A folding rover's long suspension arm is split by a seam, and this is the half that stays with the rocker hub. Distances count from the seam's end face toward the hub. A 25.3 mm square socket in the hub has its mouth at 41 mm and its floor at 72 mm, with M4 screws through its inner wall at 49 and 64 mm. Underneath, a hinge needs M4 fixings at 10 and 25 mm. On the inner face sits a lock plate with a key 5.9 mm wide and 2 mm high, from 1 to 28 mm; it takes an M4 screw that crosses the arm at 20 mm, and an M4 fixing at 34 mm. The lock must be adjustable lengthwise before tightening. In a mishap, 54 N pushes up on a wheel 134 mm beyond the seam. Yearly need: 2.

The lock plate has to slide and then stay put, while the hinge wants threads on another side. A 25 mm profile with 6 mm slots gives both: the key runs in the inner slot with 0.1 mm of play, and slot nuts serve hinge, lock plate and hub.

The piece is 72 mm of 6063-T6, sawn square, since its end face is the one that the wheel's load presses shut. At the socket's mouth 54 N × 175 mm = 9.5 N·m. On about 1,100 mm³ that is 9 MPa, so no thicker section is needed.

Three 4.5 mm holes go right across. The one at 20 mm passes the lock's screw with 0.5 mm of room. Those at 49 and 64 mm let the hub's screw tips stand in the core, so that the arm cannot creep out of its socket. It is tumbled and clear anodised.

The part in OpenSCAD (millimetres):

```openscad
// Inner arm.

$fn = 96;

eps = 0.01;

SEAM = 86;  // rocker axis to the fold
CLEAR_M4 = 4.5;
PROFILE = 25;
SLOT = 6;
LIP = 1.6;
SLOT_ROOM = 12.4;
CORE = 8.4;
CORE_HOLE = 4.2;
FACE = PROFILE / 2;
CORNER_VOID = 3.6;
CORNER_VOID_AT = 9.4;
KNUCKLE_CORE = 14;
KNUCKLE_HOLES = [22, 37];
SEAM_SCREW = 20;

module rounded_square(size, r) {
    offset(r) offset(delta = -r) square(size, center = true);
}

module slot_section() {
    web = 1;  // the slots' flanks lie this far above the diagonals
    half = [
        [SLOT / 2, FACE + eps],
        [SLOT / 2, FACE - LIP],
        [SLOT_ROOM / 2, FACE - LIP],
        [SLOT_ROOM / 2, SLOT_ROOM / 2 + web],
        [CORE / 2 - web, CORE / 2]
    ];
    polygon(concat(
        [for (i = [len(half) - 1 : -1 : 0]) half[i]],
        [for (p = half) [-p[0], p[1]]]
    ));
}

module profile_section() {
    difference() {
        rounded_square(PROFILE, 1.5);
        for (a = [0 : 90 : 270])
            rotate(a) slot_section();
        for (x = [-1, 1], y = [-1, 1])
            translate([x * CORNER_VOID_AT, y * CORNER_VOID_AT])
                rounded_square(CORNER_VOID, 0.6);
        circle(d = CORE_HOLE);
    }
}

// Through a profile's core: a screw whose tip stands in one cannot slip along the slot.
module cross_holes(xs, d = CLEAR_M4) {
    for (x = xs)
        translate([x, 0, 0])
            rotate([90, 0, 0])
                cylinder(d = d, h = PROFILE, center = true);
}

difference() {
    translate([KNUCKLE_CORE - SEAM, 0, 0])
        rotate([90, 0, 90])
            linear_extrude(SEAM - KNUCKLE_CORE)
                profile_section();
    cross_holes(concat([-SEAM_SCREW], [for (x = KNUCKLE_HOLES) x - SEAM]));
}
```
